Sixty of these a year go into exoskeleton shoulders, three on each arm's outer link, and one shape should serve all three places. Each runs an HTD 5M belt, 9 mm wide, on 27 teeth, with the belt's middle 7.5 mm above the link's top face. Each turns in that link on two bearings of 10 mm bore, 21.5 mm long with their spacer, clamped from below by an M5 screw; the smallest inner ring is 12.9 mm across. On top, one place takes a second pulley with a 12 mm spigot and one a loose flange, both held by four M3 screws from above on a 27 mm circle. The third takes the arm's housing, with an 11.8 mm spigot and M3 threads on that same circle, reached only from below. There the arm's weight tilts the shaft with about 5 N m, and its drive with 11 at peak. The belt pulls up to 155 N.

Two sets of holes on the 27 mm circle make one pulley fit all three places. Four are tapped M3 for screws from above. Four between them are plain and countersunk from below, for screws into the arm's housing. A 12 mm recess, 4 mm deep, centres whichever spigot sits on top.

Shaft and pulley are one piece of 7075, turned, with grooves, slots and holes milled. The lower flange is solid with it, 47 mm across. The upper one is loose, so the grooves can be milled from above, down to the lower flange.

A 12.8 mm shoulder, 1.5 mm high, bears on the inner ring only and keeps the flange off the link. The 10 mm shaft has a 5 mm bore at that step: 32 x 11 000 x 10 / (π x (10⁴ - 5⁴)) = 120 MPa at peak, which 7075 bears. It ends 0.2 mm short of the bearing stack, so the M5 screw clamps the rings. Four curved slots under the upper flange save weight.

The part in FreeCAD (millimetres):

```python
"""Small pulley. z = 0 is the underside of its lower flange, 1.5 mm above the link's top face."""

import math
import FreeCAD as App
import Part
from FreeCAD import Vector

UP = Vector(0, 0, 1)
DOWN = Vector(0, 0, -1)
BEARINGS = {"624": (4, 13, 5, 6.9), "688": (8, 16, 5, 10.6), "698": (8, 19, 6, 11.5), "6800": (10, 19, 5, 12.9),
            "6900": (10, 22, 6, 13.8), "6901": (12, 24, 6, 15.8), "6804": (20, 32, 7, 23.8)}  # bore, outside, width, inner ring
PITCH = {2.5: 0.45, 3: 0.5, 4: 0.7, 5: 0.8, 6: 1}
CLEAR = {2.5: 2.9, 3: 3.4, 4: 4.5, 5: 5.5}
SUNK_HEAD = {3: (6.72, 1.86, 2), 5: (11.2, 3.1, 3)}  # ISO 10642
LEAD_IN = 0.4
BOW_TOP = -50.5
BOW_UNDER = -72
PAIR = {"688": 16, **dict.fromkeys(("6800", "6900", "6901"), BOW_TOP - BOW_UNDER)}  # over two bearings and their spacer
BELT_PITCH = 5
BELT_LAND = 0.57
SMALL_TEETH = 27
GROOVE_DEPTH, GROOVE_R, GROOVE_FLARE, GROOVE_TIP = 2.2, 1.6, 6, 0.5  # HTD 5M
SMALL_FLANGE = 47
FLANGE_T = 1
PULLEY_FACE = 10
PULLEY_LAND = 1.5
PULLEY_H = FLANGE_T + PULLEY_FACE
SMALL_SLOTS = (12.5, 9, 13, 8.5)
SMALL_CIRCLE = 27
PULLEY_PILOT = 12
PULLEY_RECESS = 4


def polar(r, angle, centre=(0, 0)):
    return centre[0] + r * math.cos(math.radians(angle)), centre[1] + r * math.sin(math.radians(angle))


def ring(circle, count, first=0):
    return [polar(circle / 2, first + k * 360 / count) for k in range(count)]


def heading(p, q):
    return math.degrees(math.atan2(q[1] - p[1], q[0] - p[0]))


def pitch_radius(teeth):
    return teeth * BELT_PITCH / (2 * math.pi)


def on_z(z, points):
    return [Vector(x, y, z) for x, y in points]


def line(z, *points):
    return Part.LineSegment(*on_z(z, points)).toShape()


def arc(z, *points):
    return Part.Arc(*on_z(z, points)).toShape()


def turned(*profile):
    """A solid of revolution about z through (radius, z)."""
    points = [Vector(r, 0, z) for r, z in profile]
    return Part.Face(Part.makePolygon(points + points[:1])).revolve(Vector(0, 0, 0), UP, 360)


def bore(shape, points, way, *steps, lead=0):
    """Stepped holes in a face that looks along way; each step is (diameter, depth from the face)."""
    profile, top = [(0, 0)], 0
    for d, depth in steps:
        profile += [(d / 2 + lead, 0), (d / 2, -lead)] if lead and not top else [(d / 2, top)]
        top = -depth
        profile.append((d / 2, top))
    hole = turned(*profile, (0, top))
    turn = App.Rotation(UP, way)
    return shape.cut([hole.transformed(App.Placement(p, turn).toMatrix()) for p in points])


def countersink(shape, points, way, depth):
    return bore(shape, points, way, (CLEAR[3], depth), lead=(SUNK_HEAD[3][0] - CLEAR[3]) / 2)


SMALL_TAPPED, SMALL_PLAIN = ring(SMALL_CIRCLE, 4), ring(SMALL_CIRCLE, 4, 45)


def groove_side(teeth):
    """One side of an HTD 5M groove that looks along x: the ends of its flank, the middle of its tip's arc, and where that meets the rim."""
    r = pitch_radius(teeth) - BELT_LAND
    floor = (r - GROOVE_DEPTH + GROOVE_R, 0)
    start, way = Vector(*polar(GROOVE_R + GROOVE_TIP, 90 + GROOVE_FLARE, floor)), Vector(*polar(1, GROOVE_FLARE))
    flank = math.sqrt(start.dot(way) ** 2 + (r - GROOVE_TIP) ** 2 - start.dot(start)) - start.dot(way)
    centre = start + way * flank
    tip = (centre.x, centre.y)
    return (polar(GROOVE_R, 90 + GROOVE_FLARE, floor), polar(GROOVE_TIP, GROOVE_FLARE - 90, tip),
            polar(GROOVE_TIP, -45, tip), polar(r, heading((0, 0), tip)))


def pulley_teeth(teeth):
    """The toothed section of an HTD 5M pulley; a groove looks along x."""
    r, pitch = pitch_radius(teeth) - BELT_LAND, 360 / teeth
    side = groove_side(teeth)
    low, high, tip, rim = side
    low_2, high_2, tip_2, rim_2 = [(x, -y) for x, y in side]
    one = [arc(FLANGE_T, rim_2, tip_2, high_2),
           line(FLANGE_T, high_2, low_2),
           arc(FLANGE_T, low_2, (r - GROOVE_DEPTH, 0), low),
           line(FLANGE_T, low, high),
           arc(FLANGE_T, high, tip, rim),
           arc(FLANGE_T, rim, polar(r, pitch / 2), polar(r, pitch - heading((0, 0), rim)))]
    outline = Part.Wire([edge.rotated(Vector(0, 0, 0), UP, k * pitch) for k in range(teeth) for edge in one])
    return Part.Face(outline).extrude(UP * PULLEY_FACE)


SHAFT_L = PAIR["6800"] - 0.2
SHAFT_THREAD, SHAFT_SINK = (5, 11, 13), 0.8  # M5, how deep it is tapped and drilled; room for the screw's cone
SMALL_SHAFT = ("6800", PULLEY_LAND)


def pulley_shaft(bearing, shoulder):
    d, land = BEARINGS[bearing][0], BEARINGS[bearing][3] - 0.1
    return [(0, 0), (land / 2, 0), (land / 2, -shoulder), (d / 2, -shoulder), (d / 2, LEAD_IN - shoulder - SHAFT_L), (d / 2 - LEAD_IN, -shoulder - SHAFT_L), (0, -shoulder - SHAFT_L)]


def pulley_slot(r, width, half, depth):
    first, last = 45 - half, 45 + half
    inner, outer = r - width / 2, r + width / 2
    outline = Part.Wire([
        arc(PULLEY_H, polar(outer, first), polar(outer, 45), polar(outer, last)),
        arc(PULLEY_H, polar(outer, last), polar(width / 2, last + 90, polar(r, last)), polar(inner, last)),
        arc(PULLEY_H, polar(inner, last), polar(inner, 45), polar(inner, first)),
        arc(PULLEY_H, polar(inner, first), polar(width / 2, first - 90, polar(r, first)), polar(outer, first)),
    ])
    return Part.Face(outline).extrude(DOWN * depth)


def pulley(teeth, flange, slots, shaft):
    body = Part.makeCylinder(flange / 2, FLANGE_T)
    body = body.fuse([pulley_teeth(teeth), turned(*pulley_shaft(*shaft))]).removeSplitter()
    slot = pulley_slot(*slots)
    body = body.cut([slot.rotated(Vector(0, 0, 0), UP, angle) for angle in range(0, 360, 90)])
    return bore(body, [Vector(0, 0, -shaft[1] - SHAFT_L)], DOWN, SHAFT_THREAD[:2], (SHAFT_THREAD[0] - PITCH[5], SHAFT_THREAD[2]), lead=SHAFT_SINK)


SMALL_HOLLOW = [(10, 9), (5, 19)]


def make_small_pulley():
    wheel = pulley(SMALL_TEETH, SMALL_FLANGE, SMALL_SLOTS, SMALL_SHAFT)
    wheel = bore(wheel, [Vector(0, 0, PULLEY_H)], UP, (PULLEY_PILOT, PULLEY_RECESS), *SMALL_HOLLOW, lead=LEAD_IN)
    wheel = bore(wheel, on_z(PULLEY_H, SMALL_TAPPED), UP, (3, PULLEY_H))
    wheel = countersink(wheel, on_z(0, SMALL_PLAIN), DOWN, PULLEY_H)
    return wheel.removeSplitter()


result = make_small_pulley()
Part.show(result)
```
